Please design the closure for a small throwaway cartridge in which a syringe pushes sample through a powder bed; 500,000 a year, at most 18 mm across and 12 mm above the cup. It takes any male Luer slip tip (ISO 80369-7: 6% taper, mouth 4.270 to 4.315 mm, at least 7.5 mm deep) and presses with about 45 N on a soft porous disc whose top lies 4.8 mm, give or take 0.3 mm, below the cup's rim. Also from that rim down, the cup's bore narrows from 9.8 mm at 0.3 mm to 9.29 mm at 3.5 mm, then by 0.5° a side, and outside it a bead 13.1 mm across has its crest at 0.55 to 0.8 mm and an underside 30° to the axis, above a 12.3 mm neck; water and alcohols at 10 bar lift the closure with 68 N, must not leak and must not trap air.

Sealing, holding and pressing on the disc each get their own feature, in one injection moulding of medical polypropylene.

A hollow spigot reaches 4.5 mm below the rim. It is 0.1 mm larger than the narrow part of the bore, so its end seals there, and inner pressure pushes it outward.

The 68 N and the disc's 45 N go into a lip inside the skirt, 12.5 mm across, which catches 0.3 mm under the bead. A deeper catch would not strip: the lip already stretches 4.8% to leave the core. The skirt is 15.4 mm across, which leaves 1.1 mm of wall behind the groove.

Six ribs run 0.6 mm past the spigot's end and narrow to 0.25 mm. They sink 0.3 mm into the disc, so they still touch a low one and let the cap close on a high one.

The socket is 7.6 mm deep with a 4.29 mm mouth. It opens into a coned ceiling, along which air rises to the inlet.

The model, in CadQuery:

```python
"""Cap. Heights run up from the end of the cartridge's outlet tip; the cup's rim lies at 22.1 mm."""

from math import hypot, radians, tan
import cadquery as cq

LUER_TAPER = 0.06  # on the diameter
SOCKET_D = 4.29  # female cone, at its mouth
LUER_EDGE_R = 0.2
CORNER_R = 0.3
BLEND_R = 0.5
LEAD_IN = 0.3  # at the lip
DRAFT = 0.5  # of the bore, the spigot's sealing face and its ribs
RIBS = 6  # behind the upper frit
RIB_T = 0.6
BORE_D = 9.2  # halfway up the bed
RIM_Z = 22.1
SEAT_Z = 9.3
BEAD_D = 13.1
BEAD_Z = 21.3  # lower edge of its crest
CATCH = 0.3  # under 5% of stretch, so that the cap strips off its core
CATCH_ANGLE = 30  # of the holding faces, from the axis; they draw the cap down onto the rim without play
LIP_D = BEAD_D - 2 * CATCH
LIP_LAND = 0.25
SNAP_R = 0.2  # on the crests of bead and lip
FRIT_T = 1.0
BED_H = 6.0
BED_Z = SEAT_Z + FRIT_T
BED_MID = BED_Z + BED_H / 2
PACKING_TOP = BED_Z + BED_H + FRIT_T
SQUEEZE = 0.3  # the cap's crush edges sink so far into the porous upper frit, and can sink as far again
SKIRT_D = 15.4
SKIRT_DRAFT = 1.0
SKIRT_Z = 20.3
DECK_Z = 23.2
PAD_D = 10.6  # at its foot
PAD_TOP_D = 9.6
PAD_H = 0.5
BOSS_ROOT_D = 6.9
BOSS_WAIST_D = 6.3
BOSS_WAIST_Z = 28.0
BOSS_TOP_D = 6.6
HEIGHT = 30.4
SPIGOT_Z = PACKING_TOP + SQUEEZE  # its end
SPIGOT_GRIP = 0.1  # it is so much larger than the bore
SPIGOT_CHAMFER = 0.15
SPIGOT_BORE_D = 6.6  # at its end
SPIGOT_DRAFT = 1.0  # inside
CEILING_Z = 22.8  # where the socket opens into the spigot
VAULT_Z = 22.3  # the ceiling at the spigot's wall; air rises along its cone to the inlet
RIB_EYE_D = 2.4  # left open between the spigot's ribs
RIB_ROOT_R = 0.25
CRUSH_D = 8.6  # over the ribs' crush edges
CRUSH_LAND = 0.25  # width of their ends
CRUSH_Z = PACKING_TOP - SQUEEZE


def slope(degrees):
    return tan(radians(degrees))


def bore_r(z):
    """Radius of the bore at height z."""
    return BORE_D / 2 + (z - BED_MID) * slope(DRAFT)


def spigot_r(z):
    """Outside radius of the spigot at height z."""
    return bore_r(z) + SPIGOT_GRIP / 2


def catch_z(r):
    """Height of the snap's holding faces at radius r."""
    return BEAD_Z - (BEAD_D / 2 - r) / slope(CATCH_ANGLE)


def corners(first, *others):
    """Selector of the corners of a half section at these (r, z)."""
    selector = cq.selectors.NearestToPointSelector((*first, 0))
    for point in others:
        selector = selector + cq.selectors.NearestToPointSelector((*point, 0))
    return selector


def spigot_ribs():
    # The ribs back the upper frit; their crush edges take up the scatter of dose and frits and keep the bed pressed
    root_t = RIB_T + 2 * (CEILING_Z - SPIGOT_Z) * slope(DRAFT)
    eye_h = CEILING_Z - CRUSH_Z
    eye = cq.Solid.makeCone(RIB_EYE_D / 2 + eye_h * slope(DRAFT), RIB_EYE_D / 2, eye_h, pnt=cq.Vector(0, 0, CRUSH_Z))
    rib = (
        cq.Workplane("YZ")
        .polyline([
            (-CRUSH_LAND / 2, CRUSH_Z), (CRUSH_LAND / 2, CRUSH_Z), (RIB_T / 2, SPIGOT_Z),
            (root_t / 2, CEILING_Z), (-root_t / 2, CEILING_Z), (-RIB_T / 2, SPIGOT_Z),
        ])
        .close()
        .extrude(CRUSH_D / 2)
        .cut(eye)
        .val()
    )
    return cq.Workplane("XY").polarArray(0, 0, 360, RIBS).eachpoint(lambda loc: rib.moved(loc))


pad_z, seal_foot = DECK_Z + PAD_H, SPIGOT_Z + SPIGOT_CHAMFER
mouth, throat = (SOCKET_D / 2, HEIGHT), ((SOCKET_D - LUER_TAPER * (HEIGHT - CEILING_Z)) / 2, CEILING_Z)
vault = (SPIGOT_BORE_D / 2 - (VAULT_Z - SPIGOT_Z) * slope(SPIGOT_DRAFT), VAULT_Z)
spigot_root, groove_top, groove_foot = (spigot_r(RIM_Z), RIM_Z), (BEAD_D / 2, RIM_Z), (BEAD_D / 2, BEAD_Z)
lip_top, lip_foot = (LIP_D / 2, catch_z(LIP_D / 2)), (LIP_D / 2, catch_z(LIP_D / 2) - LIP_LAND)
shoulder = (SKIRT_D / 2 - (DECK_Z - SKIRT_Z) * slope(SKIRT_DRAFT), DECK_Z)
pad_foot, pad_edge = (PAD_D / 2, DECK_Z), (PAD_TOP_D / 2, pad_z)
boss_root, boss_top = (BOSS_ROOT_D / 2, pad_z), (BOSS_TOP_D / 2, HEIGHT)
ribs = spigot_ribs()

outline = (
    cq.Workplane("XY")
    .polyline([
        boss_top, mouth, throat,  # female Luer cone, ISO 80369-7
        vault, (SPIGOT_BORE_D / 2, SPIGOT_Z),  # hollow spigot
        (spigot_r(seal_foot) - SPIGOT_CHAMFER, SPIGOT_Z), (spigot_r(seal_foot), seal_foot), spigot_root,  # plug seal
        groove_top, groove_foot, lip_top, lip_foot, (LIP_D / 2 + LEAD_IN, SKIRT_Z),  # snap groove and lip
        (SKIRT_D / 2, SKIRT_Z), shoulder, pad_foot, pad_edge, boss_root,  # skirt, deck and pad
    ])
    .threePointArc((BOSS_WAIST_D / 2, BOSS_WAIST_Z), boss_top)  # waisted inlet boss
    .close()
)
section = (
    cq.Sketch()
    .face(outline.val())
    .vertices(corners(mouth, boss_top)).fillet(LUER_EDGE_R).reset()
    .vertices(corners(spigot_root, groove_foot, shoulder)).fillet(CORNER_R).reset()
    .vertices(corners(lip_top, lip_foot)).fillet(SNAP_R).reset()
    .vertices(corners(vault, groove_top, pad_foot, pad_edge, boss_root)).fillet(BLEND_R).reset()
)


def is_rib_root(edge):
    """Whether a rib's flank meets the spigot's wall or ceiling in this edge."""
    c = edge.Center()
    return (
        edge.geomType() not in ("LINE", "CIRCLE")
        and seal_foot < c.z < CEILING_Z
        and hypot(c.x, c.y) > RIB_EYE_D / 2 + RIB_ROOT_R
    )


cap = (
    cq.Workplane("XZ")
    .placeSketch(section)
    .revolve(360, (0, 0, 0), (0, 1, 0))
    .union(ribs)
    .edges()
    .filter(is_rib_root)
    .fillet(RIB_ROOT_R)
)

result = cap
```
